Two angular contact bearings, 20 x 32 x 7 mm and matched back to back, sit 4 mm apart in a robot's wrist, and their inner rings need something between them that passes on a clamping force of 3 kN. The inner rings' faces may be touched up to 23.5 mm diameter. Round it lies an outer distance ring with a 29 mm bore, whose length it must match so closely that the bearings keep their 200 N preload. The bearings are put in first and the 20 mm shaft is pushed through later, with nothing else to hold the piece in line; 200 wrists a year.

The length decides the preload, so the spacer is turned from stainless 303 and then ground to 4 mm on one plate together with its outer partner. Their absolute length matters less than their being equal.

The end faces run from the 20.1 mm bore to 23.5 mm and touch only the inner rings. Less the bore's 0.3 mm chamfer, that is about 97 mm², so 3 kN gives 31 MPa.

A plain ring of that size could drop almost 3 mm off centre before the shaft arrives, and block it. A rib of 28.4 mm diameter round the middle prevents this: in the 29 mm bore it can drop only 0.3 mm, and the shaft's chamfer lifts it. The rib slopes back over 1 mm at both ends, which keeps it off the bearings.

CAD program (build123d, mm):

```python
"""Inner spacer."""

from build123d import *

EDGE = 0.3  # broken edges
BALL_D = 20
BALL_INNER = 23.5
SPACER_L = 4
SPACER_RIB = 28.4
SPACER_RAMP = 1


def half_section(points):
    """A turned piece's section from (diameter, z) corners; a third number chamfers that corner."""
    with BuildSketch(Plane.XZ) as section:
        with BuildLine():
            Polyline(*[(d / 2, z) for d, z in chamfered(points)], close=True)
        make_face()
    return section.sketch


def chamfered(points):
    out = []
    for k, (d, z, *size) in enumerate(points):
        if not size:
            out.append((d, z))
            continue
        for other in (points[k - 1], points[(k + 1) % len(points)]):
            way = Vector((other[0] - d) / 2, other[1] - z).normalized() * size[0]
            out.append((d + 2 * way.X, z + way.Y))
    return out


INNER_SPACER = [(BALL_D + 0.1, 0, EDGE), (BALL_INNER, 0), (SPACER_RIB, SPACER_RAMP), (SPACER_RIB, SPACER_L - SPACER_RAMP), (BALL_INNER, SPACER_L), (BALL_D + 0.1, SPACER_L, EDGE)]

with BuildPart() as spacer:
    revolve(half_section(INNER_SPACER), Axis.Z)

result = spacer.part
```
